We need the hollow shaft that carries everything turning in azimuth on a test turntable. Heights run up from its bearing's lower face.

- Crossed roller bearing: 250 bore, 0 to 30, preloaded, no press fit; its inner race's face reaches 274.
- Encoder carrier, from below: spigot 199.98, 10 high; twelve 9 mm holes on 226. It also clamps the race.
- Motor rotor: 220 bore, seat at 73, twelve 9 mm holes on 246. It must be guided before it reaches the stator's top at 110.
- Seal for a 200 shaft: 135 to 150.
- Steel flange: 161.5 to 181, bore 120, twelve 13.5 holes on 156, 8 mm dowel at 15°. The yoke above also has a 120 bore.
- Socket plate: 118 across, at 189, three screws on 108; its leads coil within 72 diameter.

Loads: 3.8 kN weight, 6 kN sideways at 169 in a stop blow. Yearly need: 12.

Fits and stiffness govern, not strength: 6 kN at 154 above the bearing's middle bends the 250/200 journal with only about 1 MPa. It is turned from 42CrMo4 and its fits are ground.

The journal is 249.98, so the preloaded bearing slides on. It starts at 0.3, so the carrier clamps the race and not the spindle. A 272 shoulder backs the race.

The rotor's pilot, 219.9, runs from 73 to 127. When the rotor reaches the stator at 110, about 15 mm of pilot already guide it. Above lies the 200 seal track. The 119.9 nose centres the flange and enters the yoke by 8.

The bore is 96 for the leads. Between 95 and 45 it opens in a cone to the 200 register, which removes weight where the outside is large. Every diameter above the 272 shoulder is smaller than the one below, so rotor and flange go on from above.

The model, in CadQuery:

```python
"""Spindle."""

import math
import cadquery as cq

PILOT_FIT = 0.1
SLIP_FIT = 0.02
PIN_PRESS = 0.03
NIP = 0.3                        # left open under a clamp, so that it bears on what it holds
AZ_BEARING, AZ_BEARING_Z = (250, 330, 30), 135   # crossed roller bearing: bore, outside, width
AZ_JOURNAL = AZ_BEARING[0] - SLIP_FIT   # g5: the bearing comes preloaded, and takes no press fit
INNER_CLAMP_PCD = 226
AZ_ROTOR = (220, 320, 34)
AZ_ROTOR_PCD = 246
AZ_ROTOR_Z = 208
AZ_ROTOR_GUIDE = 54              # its pilot, which takes the rotor 17 before the magnets reach the stator
AZ_SEAL = (200, 230, 15)
SPINDLE_SHOULDER, SPINDLE_BORE, SPINDLE_REGISTER, SPINDLE_PILOT, SPINDLE_NOSE = 272, 96, 200, 120, 8
YOKE_PCD, SPINDLE_DOWEL_ANGLE, SPINDLE_FUNNEL = 156, 15, (45, 95)
NECK_T = 19.5
BEAM_Z = 316
GUIDE_PCD = 108
METRIC = {5: (0.8, 4.2), 8: (1.25, 6.8), 12: (1.75, 10.2)}   # pitch, core


def tapped(m, thread):
    """Blind holes are drilled three pitches deeper than their thread."""
    pitch, core = METRIC[m]
    return core, m, thread, thread + math.ceil(3 * pitch)


def polar(radius, angle):
    return radius * math.cos(math.radians(angle)), radius * math.sin(math.radians(angle))


def chamfered(profile):
    """A turned section, given as (diameter, z) or (diameter, z, chamfer), as plain (radius, z) corners."""
    corners, points = [cq.Vector(p[0] / 2, p[1]) for p in profile], []
    for k, (corner, given) in enumerate(zip(corners, profile)):
        neighbours = corners[k - 1], corners[(k + 1) % len(corners)]
        points += [corner + (n - corner).normalized() * given[2] for n in neighbours] if len(given) > 2 else [corner]
    return [(p.x, p.y) for p in points]


NECK_Z = BEAM_Z - NECK_T
SPINDLE_ROTOR, SPINDLE_FACE, SPINDLE_TOP = AZ_ROTOR_Z - AZ_BEARING_Z, NECK_Z - AZ_BEARING_Z, BEAM_Z + SPINDLE_NOSE - AZ_BEARING_Z
SPINDLE_PROFILE = [
    (SPINDLE_REGISTER, NIP, 1), (AZ_JOURNAL, NIP, 1), (AZ_JOURNAL, AZ_BEARING[2]), (SPINDLE_SHOULDER, AZ_BEARING[2], 1),
    (SPINDLE_SHOULDER, SPINDLE_ROTOR, 1), (AZ_ROTOR[0] - PILOT_FIT, SPINDLE_ROTOR), (AZ_ROTOR[0] - PILOT_FIT, SPINDLE_ROTOR + AZ_ROTOR_GUIDE, 1),
    (AZ_SEAL[0], SPINDLE_ROTOR + AZ_ROTOR_GUIDE), (AZ_SEAL[0], SPINDLE_FACE - 4), (AZ_SEAL[0] - 3, SPINDLE_FACE), (SPINDLE_PILOT - PILOT_FIT, SPINDLE_FACE),
    (SPINDLE_PILOT - PILOT_FIT, SPINDLE_TOP, 1), (SPINDLE_BORE, SPINDLE_TOP, 1), (SPINDLE_BORE, SPINDLE_FUNNEL[1]), (SPINDLE_REGISTER, SPINDLE_FUNNEL[0])]

clamp_face = cq.Workplane("YX", origin=(0, 0, NIP))
rotor_face = cq.Workplane("XY", origin=(0, 0, SPINDLE_ROTOR))
yoke_face = cq.Workplane("XY", origin=(0, 0, SPINDLE_FACE))
nose_face = cq.Workplane("XY", origin=(0, 0, SPINDLE_TOP))

# Threads stand at their major diameter
result = (
    cq.Workplane("XZ")
    .polyline(chamfered(SPINDLE_PROFILE)).close()
    .revolve(360, (0, 0, 0), (0, 1, 0))
    .copyWorkplane(clamp_face).polarArray(INNER_CLAMP_PCD / 2, 0, 360, 12).cboreHole(*tapped(8, 16))
    .copyWorkplane(rotor_face).polarArray(AZ_ROTOR_PCD / 2, 0, 360, 12).cboreHole(*tapped(8, 18))
    .copyWorkplane(yoke_face).polarArray(YOKE_PCD / 2, 0, 360, 12).cboreHole(*tapped(12, 24))
    .copyWorkplane(yoke_face).pushPoints([polar(YOKE_PCD / 2, SPINDLE_DOWEL_ANGLE)]).cskHole(8 - PIN_PRESS, 8.8, 90, 12)
    .copyWorkplane(nose_face).polarArray(GUIDE_PCD / 2, 90, 360, 3).cboreHole(*tapped(5, 12))
)
```
